Under a pool cleaner, water should enter each suction mouth close along the pool floor instead of from the open space beneath the machine, which calls for a flexible barrier on the mouth's inner side. The datum is the midpoint between two 4.1 mm holes, 116 mm apart, in the 2.5 mm thick underside; the pool floor lies 8 mm below, and the mouth, 100 mm long and 19 mm wide, is centred 14.5 mm to one side, parallel to the holes. The machine travels both ways at about 16 m/min over tile joints and grit in chlorinated water; 100,000 barriers are needed a year.

The barrier has to bend either way and spring back, so I mould it in TPE, which runs in an ordinary injection mould.

It is a strip 126 mm long, 13 mm longer than the mouth at each end. From a base 5 mm wide hangs a lip that thins from 2 mm to 1 mm. It stops 1.5 mm above the pool floor: the open height falls from 8 mm to 1.5 mm, yet the lip does not drag on a flat floor and slow the machine. At a raised joint it folds, about 4 mm of its height being free to bend.

Two pegs on top snap through the holes, with 4 mm shanks and 5.4 mm heads, so a worn strip can be pulled out and replaced without tools. The section is symmetrical, which suits both directions of travel and lets the mould part through the middle of lip and pegs.

CAD program (OpenSCAD, mm):

```openscad
// Scraper.

$fn = 96;

WALL = 2.5;
FLOOR_Z = 8;
PEG_D = 4;
PEG_HEAD = 5.4;
SCRAPER_L = 126;
SCRAPER_PITCH = 116;
SCRAPER_GAP = 1.5;
eps = 0.01;

function unit(v) = v / norm(v);
function xy(corner) = [corner[0], corner[1]];

// The arc of radius r that rounds corner p between its neighbours a and b.
function arc(a, p, b, r, steps = 24) =
    let (
        u = unit(a - p),
        v = unit(b - p),
        half = acos(u * v) / 2,
        centre = p + unit(u + v) * r / sin(half),
        from = p + u * r / tan(half) - centre,
        start = atan2(from[1], from[0]),
        turn = sign(u[1] * v[0] - u[0] * v[1]) * (180 - 2 * half)
    )
    [for (i = [0:steps]) centre + r * [cos(start + turn * i / steps), sin(start + turn * i / steps)]];

// A polygon; a third number rounds that corner.
module outline(corners) {
    n = len(corners);
    polygon([
        for (i = [0:n - 1])
            each len(corners[i]) == 3
                ? arc(xy(corners[(i + n - 1) % n]), xy(corners[i]), xy(corners[(i + 1) % n]), corners[i][2])
                : [corners[i]]
    ]);
}

// It snaps through a hole in the machine's underside.
module rubber_peg() {
    rotate_extrude()
        polygon([
            [0, -eps],
            [PEG_D / 2, -eps],
            [PEG_D / 2, WALL],
            [PEG_HEAD / 2, WALL],
            [PEG_HEAD / 2, WALL + 0.6],
            [1.2, WALL + 3.5],
            [0, WALL + 3.5]
        ]);
}

module scraper() {
    low = SCRAPER_GAP - FLOOR_Z;
    rotate([90, 0, 90])
        linear_extrude(SCRAPER_L, center = true)
            outline([
                [-2.5, 0],
                [-2.5, -2, 0.5],
                [-1, -2.4, 0.5],
                [-0.5, low],
                [0.5, low],
                [1, -2.4, 0.5],
                [2.5, -2, 0.5],
                [2.5, 0]
            ]);
    for (x = [-1, 1] * SCRAPER_PITCH / 2)
        translate([x, 0, 0])
            rubber_peg();
}

scraper();
```
